Two separate railing frames stand in line behind a raised service walkway. One more rail is wanted near the deck, to narrow the opening above the toe board and to tie both frames together.

Measure from the left end of the railing. Six posts, 40 mm square, have their centres at 20, 578, 1136, 1429, 1987 and 2545 mm. The rail goes on their walkway side, where the faces are flush. At the far end a short rail of 40 mm square tube butts against its walkway face, with its centre at 2545 mm. The toe board ends 100 mm above the deck, and the next rail begins at 693 mm. The new rail's centre goes at 316 mm, which leaves openings of 196 mm below it and 357 mm above. Allow 300 N per metre sideways. Everything is welded and painted. Quantity: 60 a year.

One continuous tube does both jobs. Rails cut to fit between the posts would need five pieces and ten joints, and would tie the frames only through a short link. Laid across the posts' faces, a single 2565 mm length needs two square cuts and no fitting.

I use 40 x 40 x 2 mm square tube in S235. Its flat side lies against the posts for welding, and its other side gives the end rail a face of its own width. The ends are flush with the outer faces of the end posts.

The longest bay is 558 mm, so the leaning load gives 0.3 x 558² / 8 = 12 Nm, or about 3 MPa. The size is therefore chosen for the joints and for a match with the posts.

CAD program (CadQuery, mm):

```python
"""Low rail, drawn standing on its left end: z runs along it to the right."""

import cadquery as cq

POST = (40, 40, 2)
RAILING_W = 1156
RAILING_XS = (-477, 932)


def rounded_bar(w, h, r, length):
    return (
        cq.Workplane("XY")
        .rect(w, h)
        .extrude(length)
        .edges("|Z")
        .fillet(r)
    )


def cut_tube(section, length):
    w, h, wall = section
    bore = rounded_bar(w - 2 * wall, h - 2 * wall, wall, length)
    return rounded_bar(w, h, 2 * wall, length).cut(bore)


EDGE_XS = (RAILING_XS[0] - RAILING_W / 2, RAILING_XS[1] + RAILING_W / 2)

result = cut_tube(POST, EDGE_XS[1] - EDGE_XS[0])
```
